We need a fitting that lets a temperature probe into the back of a stainless vacuum chamber without a leak. There are two in each oven, so 4,000 a year.

The chamber wall is 2.5 thick, of 304, with a 12 mm hole. Measure outward from the wall's outer face. The probe has a G1/8 thread 9 long, a 14 mm hexagon and a sheath of up to 4 mm. It seals on a copper ring 10 x 14 x 1. One of the two places lies in a round notch of 12 mm radius in a plate heater, and studs nearby stand 12 off the wall; a spanner must pass over them.

Inside is vacuum and water vapour, and the inside gets wiped clean. The wall reaches about 135 °C. The joint to the wall must be tight for good.

It is turned from 304 bar, so it can be TIG welded to the wall and passivated with it. A spigot 11.8 across and 2.5 long fills the 12 mm hole and ends flush inside. The tight weld goes there, where it leaves no crevice for vapour.

The body is 18 across, which leaves 3 mm to the heater's notch and more than 4 mm of wall round the thread. Its outer face is flat and wider than the 14 mm copper ring, with only a 0.5 chamfer at the rim. That face stands 16 off the wall, so the spanner turns above the 12 mm studs.

The G1/8 thread is 10.5 deep. With the ring in place the probe enters by 8, so it always tightens on the copper and never on the thread's end. The 8.8 core runs right through and passes either sheath.

CAD program (OpenSCAD, mm):

```openscad
// Sensor boss.

$fn = 96;

WALL = 2.5;
WELD_GAP = 0.1;
STUB_HOLE = 12;
SENSOR_BOSS_D = 18;
SENSOR_BOSS_H = 16;
SENSOR_TAP_L = 10.5;
G18 = 9.728;
G18_CORE = 8.8;
RIM_CHAMFER = 0.5;

eps = 0.01;

// Boss with a chamfered top rim and a spigot below z = 0.
module boss_body() {
    spigot_r = STUB_HOLE / 2 - WELD_GAP;
    boss_r = SENSOR_BOSS_D / 2;

    rotate_extrude()
        polygon([
            [0, -WALL],
            [spigot_r, -WALL],
            [spigot_r, 0],
            [boss_r, 0],
            [boss_r, SENSOR_BOSS_H - RIM_CHAMFER],
            [boss_r - RIM_CHAMFER, SENSOR_BOSS_H],
            [0, SENSOR_BOSS_H]
        ]);
}

difference() {
    boss_body();

    // Core hole, right through.
    translate([0, 0, -WALL - eps])
        cylinder(d = G18_CORE, h = WALL + SENSOR_BOSS_H + 2 * eps);

    // Sensor thread, from the top.
    translate([0, 0, SENSOR_BOSS_H - SENSOR_TAP_L])
        cylinder(d = G18, h = SENSOR_TAP_L + eps);
}
```
